A pocket drone needs the top half of its body. Datum: body centre on the ground; x aft, z up; mm.
1. Lower half: joint z 15.2, ±16.8 by ±18.1, with corners of radius 5 round the fold axes, a nose 17.5 wide to x −18.5 and a tail 11.3 wide to x 18.1; walls 1.05. On the fold axes, x, y ±20.3, its 3.4 posts end at z 11.9, and 1.4 screws reach z 15.9.
2. Arm eyes turn on the posts: bore 3.5, top z 15.05.
3. Trim pegs: 1.7 at ±10, ±10.3 to z 19.1; 1.9 on the fold axes to z 16.4.
4. Lamp lens: 4.4, flange 6.2, x −5.2, seat z 20.7.
5. Switch, worked by a finger from above: x 10.6, plunger top z 20.0, travel 0.2, 1.2 N.
6. Leads, 0.5 thick, held at ±10.4, ±13.2 on z 18.1, in pairs, in forks with slots 1.1 wide and tops at z 18.9. The flight board's screw heads reach z 19.3 at −6.5, 9.6 and 6.5, −9.6. Two battery leads, 0.9 thick, reach z 19.0 at x −12.5 to −11.1, y ±6.4.
7. Camera 6 square, back at x −13.85, 4.4 lens at z 15.2.
8. Thumb on top: 30 N. Yearly: 200,000.

One ABS moulding from a plain two-plate mould does the work of roof, key and hinge posts. The roof is crowned to a 120 mm radius and 0.95 mm thick, but 1.55 mm in a strip from side wall to side wall, x ±7.4, outside the raised nose and key; the sides lean 20°.

For the switch, a 0.6 mm horseshoe slot frees a tongue in the roof. A groove under its root leaves a spring 0.5 mm thick and 1.6 mm long, and a stem stops 0.1 mm above the plunger. A raised ring and bar guide the finger; the bar ends at x 14.5, short of the spring, which it would thicken.

The posts continue down to z 11.9 with pilot holes for the screws. Their shoulders end at z 15.2, 0.15 mm above the arm's eye, so a tight screw does not lock it. Small pips squeeze the leads by 0.1 mm, and lips enter the lower half along both sides. The lips run up to z 17.7, into the leaning wall: ended at z 17.0, they would stand 0.22 mm inward of it and hook over the mould's core.

Two estimates set the roof's strip and the key's spring. A roof of 0.95 mm all over bears a lasting 12 N, so a held 30 N thumb would miss. Strength goes by the square of the thickness, so the strip bears 12 × (1.55/0.95)² = 32 N. Windows under the trim would save weight but cut the strip off from the side walls, so it has none. It is (1.55/0.95)³ = 4.3 times as stiff as the thin roof beside it, and takes most of the load off that. The roof stays thin there to clear the leads, their forks and the trim pegs' bores; two hollows in the strip clear the board's screw heads. A spring 1.1 mm long would strain by 1.9 %, above the 1.6 % that springs back; at 1.6 mm it strains by 1.9 × 1.1/1.6 = 1.3 %.

The model, in CadQuery:

```python
"""Upper shell."""

import math
import cadquery as cq

PIVOT = 20.3  # the fold axes stand at x, y = +-PIVOT
CORNERS = {"front": 135, "left": 225, "rear": 315, "right": 45}  # the diagonal that each arm opens to
WALL, ROOF = 1.05, 0.95  # of the lower and the upper shell
DRAFT = 0.6  # ribs and pockets
SIDE_DRAFT = 1.5
BODY_X, BODY_Y = 16.8, 18.1  # half sizes at the seam
HORN_R = 5
END_COVE, SIDE_COVE = (8.8, 4), (8.1, 5)  # where the blend into a horn begins, and its radius
TOP, CROWN_R = 21.4, 120
BEVEL = 20  # lean of the upper shell's sides
BEVEL_WALL = 1.2  # measured level
ROOF_COVE = 0.5  # inside, where the roof meets the sides
SEAM = 15.2
RIB = 1.2  # at its root
LIP_DROP, LIP_HALF, LIP_PLAY, LIP_T = 1, 10.5, 0.1, 0.9
HOOD_RISE, HOOD_Z, HOOD_DRAFT = 0.8, 21, 12
DISC_X, DISC_D, DISC_RING = -5.2, 4.5, 5.8
DISC_SEAT, DISC_FLANGE = 20.7, 6.2
PANEL_PEGS = [(x, y) for x in (-10, 10) for y in (-10.3, 10.3)]
PANEL_PEG_D, PANEL_PEG_Z = 1.8, 19.1
THUMB_X, THUMB_T = 7.4, 1.55  # half width and thickness of the roof's strip that bears a thumb
CAP_PEG_D, CAP_PEG_Z = 2, 16.4
PLAY = 0.1  # of cemented pegs and of what lies in a pocket
BUTTON_X, PAD_R, PAD_END, PAD_T = 12.4, 5.6, 18, 1.2
KEY_R, SLOT_W, NECK, TONGUE_END = 3.25, 0.6, 2.5, 16.2
KEY_T, KEY_SPRING = 0.5, (14.6, 16.6)  # a groove under the tongue's root leaves this spring: 2 to 3 N on the key work the switch
SYMBOL_R, SYMBOL_W, SYMBOL_H = 2.55, 0.5, 0.2
STEM_X, STEM_D, STEM_PLAY = 10.6, 1.3, 0.1
POST_D = 3.4
POST_SPLIT = 11.9
SHOULDER_D = 4.8
END_PLAY = 0.15
NIP, NIP_W, NIP_RAMP = 0.03, 2.4, 1.5  # a ramped pad under each horn's rim takes up the end play of the opened arm and presses this much more
PILOT_D = 1.1
HEAD_ROOM = 3.1
CASE_X0 = -12.7
BOARD_T = 0.8
BOARD_Z = 17.3
BOARD_SCREWS = [(-6.5, 9.6), (6.5, -9.6)]
SWITCH_H = 1.9
CAMERA = 6
CAMERA_DEEP = 2.8
LENS_D = 4.4
LEAD_D = 0.5
FORK_AT = (10.4, 13.2)
FORK_SLOT = 1.1
FORK_SQUEEZE = 0.1
DIAGONAL = PIVOT * math.sqrt(2)
EYE_Z1 = SEAM - END_PLAY
BAY_X = CASE_X0 - 0.05
BULKHEAD = BAY_X - WALL - 0.05
BOARD_TOP = BOARD_Z + BOARD_T


def tan(degrees):
    return math.tan(math.radians(degrees))


def polar(r, degrees):
    return cq.Vector(r * math.cos(math.radians(degrees)), r * math.sin(math.radians(degrees)), 0)


def quadrant(name):
    """The signs of x and y at that corner."""
    way = polar(1, CORNERS[name])
    return math.copysign(1, way.x), math.copysign(1, way.y)


FORKS = [(i * FORK_AT[0], j * FORK_AT[1]) for i, j in map(quadrant, CORNERS)]
QUARTER = [(BODY_X + END_COVE[1], END_COVE[0], -END_COVE[1]), (PIVOT, PIVOT, HORN_R), (SIDE_COVE[0], BODY_Y + SIDE_COVE[1], -SIDE_COVE[1])]
HALF = QUARTER + [(-x, y, r) for x, y, r in reversed(QUARTER)]
BODY = HALF + [(-x, -y, r) for x, y, r in HALF]
HOOD = [(DISC_X, 0, 4.8), (-10.9, 6.4, -1.6), (-15.3, 5.5, 2), (-15.3, -5.5, 2), (-10.9, -6.4, -1.6)]
PAD = [(BUTTON_X, 0, PAD_R), (PAD_END - 1.6, 1.6 - PAD_R, 1.6), (PAD_END - 1.6, PAD_R - 1.6, 1.6)]
NOSE_GROWTH = (HOOD_Z - SEAM) * tan(HOOD_DRAFT)  # the hood's outline is given at HOOD_Z


def oblong(x0, x1, y0, y1, r):
    return [(x1 - r, y1 - r, r), (x0 + r, y1 - r, r), (x0 + r, y0 + r, r), (x1 - r, y0 + r, r)]


def outline(rounds, z, grow=0.0):
    """The closed wire at height z around circles (x, y, r), taken anticlockwise and joined by tangents, grown all round; a negative r is a hollow."""
    rounds = [(cq.Vector(x, y, 0), r + grow) for x, y, r in rounds]
    runs = []
    for (a, ra), (b, rb) in zip(rounds, rounds[1:] + rounds[:1]):
        way = b - a
        out = polar(1, math.degrees(math.atan2(way.y, way.x) - math.acos((ra - rb) / way.Length)))
        runs.append((a + out * ra, b + out * rb))
    wire = cq.Workplane("XY", origin=(0, 0, z)).moveTo(runs[0][0].x, runs[0][0].y)
    for (_, end), (onward, _) in zip(runs, runs[1:] + runs[:1]):
        wire = wire.lineTo(end.x, end.y).tangentArcPoint(onward, relative=False)
    return wire.close()


def drafted(rounds, z0, z1, draft, grow=0.0):
    """An outline drawn from z0 to z1, narrowing by the draft."""
    ends = [outline(rounds, z0, grow), outline(rounds, z1, grow - abs(z1 - z0) * tan(draft))]
    return cq.Workplane(obj=cq.Solid.makeLoft([end.val() for end in ends], True))


def rib(x0, x1, y0, y1, z0, z1, draft=DRAFT):
    """A square-cornered block from z0 to z1, narrowing by the draft."""
    less = 2 * abs(z1 - z0) * tan(draft)
    return (
        cq.Workplane("XY", origin=((x0 + x1) / 2, (y0 + y1) / 2, z0))
        .rect(abs(x1 - x0), abs(y1 - y0))
        .workplane(offset=z1 - z0)
        .rect(abs(x1 - x0) - less, abs(y1 - y0) - less)
        .loft(ruled=True)
    )


def turned(*profile, arc=360):
    """Points (r, z) revolved about z; less than a turn lies evenly about +x."""
    return (
        cq.Workplane("XZ")
        .polyline(list(profile))
        .close()
        .revolve(arc, (0, 0, 0), (0, 1, 0))
        .rotate((0, 0, 0), (0, 0, 1), -arc / 2)
    )


def peg(d, z0, z1, draft=0.0, lead=0.0):
    """A round pin from its root at z0 to its tip at z1, with a lead-in there."""
    tip, back = d / 2 - abs(z1 - z0) * tan(draft), math.copysign(lead, z1 - z0)
    return turned((0, z0), (d / 2, z0), *([(tip, z1 - back)] if lead else []), (tip - lead, z1), (0, z1))


def crown(rise=0.0):
    """The sphere that the top follows, or one that much above it."""
    return cq.Workplane("XY").sphere(CROWN_R + rise).rotate((0, 0, 0), (0, 1, 0), 90).translate((0, 0, TOP - CROWN_R))


def horn_crown(rise=0.0):
    """The crown in a horn's own axes."""
    return crown(rise).translate((-DIAGONAL, 0, 0))


def crown_z(r, rise=0.0):
    return TOP - CROWN_R + math.sqrt((CROWN_R + rise) ** 2 - r * r)


def crowned(solid, rise, edge=0.0):
    """The solid cut off at the crown, its top edge rounded."""
    cut = solid.intersect(crown(rise))
    return cut.faces("%SPHERE").edges().fillet(edge) if edge else cut


def corner(name):
    """A fold axis, with +x outward along the diagonal."""
    return cq.Location((0, 0, 0), (0, 0, 1), CORNERS[name]) * cq.Location((DIAGONAL, 0, 0))


HORNS = [corner(name) for name in CORNERS]


def placed(solid, places):
    """Copies of the solid at those locations."""
    return cq.Workplane(obj=cq.Compound.makeCompound([solid.val().moved(place) for place in places]))


def spots(points):
    """The locations of points (x, y)."""
    return [cq.Location((x, y, 0)) for x, y in points]


def lens_window():
    return cq.Workplane("YZ", origin=(BULKHEAD - CAMERA_DEEP, 0, SEAM)).circle(LENS_D / 2 + PLAY).extrude(-3)


def thumb_strip(wall=1.0):
    """What thickens the roof inward from side to side, save over the heads of the board's screws."""
    return (
        rib(-THUMB_X, THUMB_X, -PIVOT, PIVOT, TOP, TOP - 4)
        .cut(crown(-wall * THUMB_T))
        .cut(placed(peg(HEAD_ROOM, TOP - 4, TOP, DRAFT), spots(BOARD_SCREWS)))
    )


def upper_room(wall=1.0):
    """The hollow of the upper shell; a fraction of the wall gives a shape that lies within the plastic."""
    return (
        crowned(drafted(BODY, SEAM - 0.5, TOP + 0.5, BEVEL, 0.5 * tan(BEVEL) - wall * BEVEL_WALL), -wall * ROOF, ROOF_COVE)
        .cut(thumb_strip(wall))  # the nose's hollow then cuts through it; the key's begins just aft of it
        .union(crowned(drafted(PAD, SEAM - 0.5, TOP + 2, DRAFT, -wall * ROOF), PAD_T - wall * ROOF, ROOF_COVE))
        .union(crowned(drafted(HOOD, SEAM - 0.5, TOP + 1.2, HOOD_DRAFT, NOSE_GROWTH + 0.5 * tan(HOOD_DRAFT) - wall), HOOD_RISE - wall * ROOF, ROOF_COVE))
    )


def cap_seat():
    return peg(CAP_PEG_D, TOP, CAP_PEG_Z - 0.2)


def horseshoe(r, start, width, z):
    """The outline at height z of a round-ended slot about the button's centre, from the start angle round to its mirror image."""
    half = width / 2
    first = polar(r + half, start)
    return (
        cq.Workplane("XY", origin=(BUTTON_X, 0, z))
        .moveTo(first.x, first.y)
        .threePointArc((-r - half, 0), polar(r + half, -start))
        .threePointArc(polar(r, -start) + polar(half, 90 - start), polar(r - half, -start))
        .threePointArc((half - r, 0), polar(r - half, start))
        .threePointArc(polar(r, start) + polar(half, start - 90), first)
        .close()
    )


def key_slot():
    """The horseshoe that frees the button's tongue, with a short run aft on each side of its neck."""
    r, y = KEY_R + SLOT_W / 2, NECK + SLOT_W / 2
    neck = math.degrees(math.asin(y / r))
    x0, x1 = BUTTON_X + polar(r, neck).x - 0.1, TONGUE_END - SLOT_W / 2
    runs = (
        cq.Workplane("XY", origin=((x0 + x1) / 2, 0, TOP - 1.3))
        .pushPoints([(0, -y), (0, y)])
        .slot2D(x1 - x0 + SLOT_W + 0.02, SLOT_W + 0.02)
        .extrude(3)
    )
    return horseshoe(r, neck, SLOT_W, TOP - 1.3).extrude(3).union(runs)


def key_relief(left=KEY_T):
    """The groove under the root of the button's tongue, which leaves that much of the roof."""
    half = KEY_R + SLOT_W / 4
    return crowned(drafted(oblong(*KEY_SPRING, -half, half, 0.3), TOP - 2, TOP + 2, SIDE_DRAFT, 0.05), PAD_T - left)


def key_symbol():
    """Raised ring and bar that the finger finds; the bar ends short of the spring."""
    root = PAD_T - KEY_T / 2
    z = crown_z(BUTTON_X, root)
    bar_end = KEY_SPRING[0] - 0.1 - SYMBOL_W / 2
    bar = (
        cq.Workplane("XY", origin=((BUTTON_X + bar_end) / 2, 0, z))
        .slot2D(bar_end - BUTTON_X + SYMBOL_W, SYMBOL_W)
        .extrude(1.5, both=True)
    )
    return (
        horseshoe(SYMBOL_R, 45, SYMBOL_W, z)
        .extrude(1.5, both=True)
        .union(bar)
        .intersect(crown(PAD_T + SYMBOL_H))
        .cut(crown(root))
    )


def nip_pad():
    """Under a horn's rim, in the horn's own axes: the arm runs up its ramp as it comes open."""
    low = EYE_Z1 - NIP
    rim = turned((HORN_R - BEVEL_WALL + 0.05, low - 1), (HORN_R - 0.1, low - 1), (HORN_R - 0.1, SEAM + 1), (HORN_R - BEVEL_WALL + 0.05, SEAM + 1), arc=120)
    return (
        cq.Workplane("YZ")
        .polyline([(-NIP_W / 2, low), (NIP_W / 2, low), (NIP_W / 2 + NIP_RAMP, SEAM + 0.02), (-NIP_W / 2, SEAM + 0.02)])
        .close()
        .extrude(HORN_R)
        .intersect(rim)
    )


def make_upper_shell():
    shoulder = peg(SHOULDER_D, TOP, SEAM, DRAFT).intersect(horn_crown(-ROOF / 2))
    shell = (
        crowned(drafted(BODY, SEAM, TOP + 0.5, BEVEL), 0)
        .union(crowned(drafted(PAD, SEAM, TOP + 2, DRAFT, 0.06), PAD_T, 1))  # the button's surround, which overhangs the tail
        .union(crowned(drafted(HOOD, SEAM, TOP + 1.2, HOOD_DRAFT, NOSE_GROWTH), HOOD_RISE, 0.5))
        .cut(upper_room())
    )
    # Lips that enter the lower shell along both sides; their tops end within the leaning wall, so the core draws out
    lips = (
        outline(BODY, SEAM - LIP_DROP, -WALL - LIP_PLAY)
        .extrude(LIP_DROP + 2.5)
        .cut(drafted(BODY, SEAM - LIP_DROP, TOP, DRAFT, -WALL - LIP_PLAY - LIP_T))
        .intersect(rib(-LIP_HALF, LIP_HALF, -PIVOT, PIVOT, TOP, SEAM - LIP_DROP))
    )
    shell = shell.union(lips)
    # Upper halves of the pivot posts, with the screws' pilot holes and the caps' seats
    shell = (
        shell.union(placed(shoulder, HORNS))
        .union(placed(peg(POST_D, SEAM, POST_SPLIT, DRAFT, 0.3), HORNS))
        .cut(placed(peg(PILOT_D, POST_SPLIT, CAP_PEG_Z, DRAFT), HORNS))
        .cut(placed(cap_seat(), HORNS))
        .union(placed(nip_pad(), HORNS))
    )
    # Pips that clamp the motors' leads in their forks, and the rib behind the camera
    pip = rib(0.08 - FORK_SLOT / 2, FORK_SLOT / 2 - 0.08, -RIB / 2, RIB / 2, crown_z(math.hypot(*FORK_AT), -ROOF / 2), BOARD_TOP + LEAD_D - FORK_SQUEEZE)
    shell = shell.union(placed(pip, spots(FORKS))).union(
        rib(BULKHEAD + 0.03, BAY_X + 0.05, -CAMERA / 3, CAMERA / 3, crown_z(BULKHEAD, HOOD_RISE - ROOF / 2), SEAM + CAMERA / 2 - 1)
    )
    # Seats of the panel's pegs
    seat = peg(PANEL_PEG_D + 2, crown_z(math.hypot(*PANEL_PEGS[0]), -ROOF / 2), PANEL_PEG_Z, SIDE_DRAFT)
    shell = shell.union(placed(seat, spots(PANEL_PEGS))).cut(placed(peg(PANEL_PEG_D, PANEL_PEG_Z, TOP), spots(PANEL_PEGS)))
    # The button: its tongue, and the stem over the switch
    stem = peg(STEM_D, crown_z(STEM_X, PAD_T - ROOF / 2), BOARD_TOP + SWITCH_H + STEM_PLAY, SIDE_DRAFT)
    shell = shell.cut(key_relief()).cut(key_slot()).union(key_symbol()).union(stem.translate((STEM_X, 0, 0)))
    # Seat, bore and ring of the disc
    rim = crown_z(DISC_X, HOOD_RISE)
    flange = peg(DISC_FLANGE + 0.2, rim - ROOF / 2, DISC_SEAT, SIDE_DRAFT)
    bore = turned((0, DISC_SEAT), (DISC_D / 2, DISC_SEAT), (DISC_D / 2, rim - 0.35), (DISC_RING / 2 - 0.15, rim - 0.35), (DISC_RING / 2 + 0.1, rim + 0.3), (0, rim + 0.3))
    shell = shell.union(flange.translate((DISC_X, 0, 0))).cut(bore.translate((DISC_X, 0, 0)))
    return shell.cut(lens_window())


result = make_upper_shell()
```
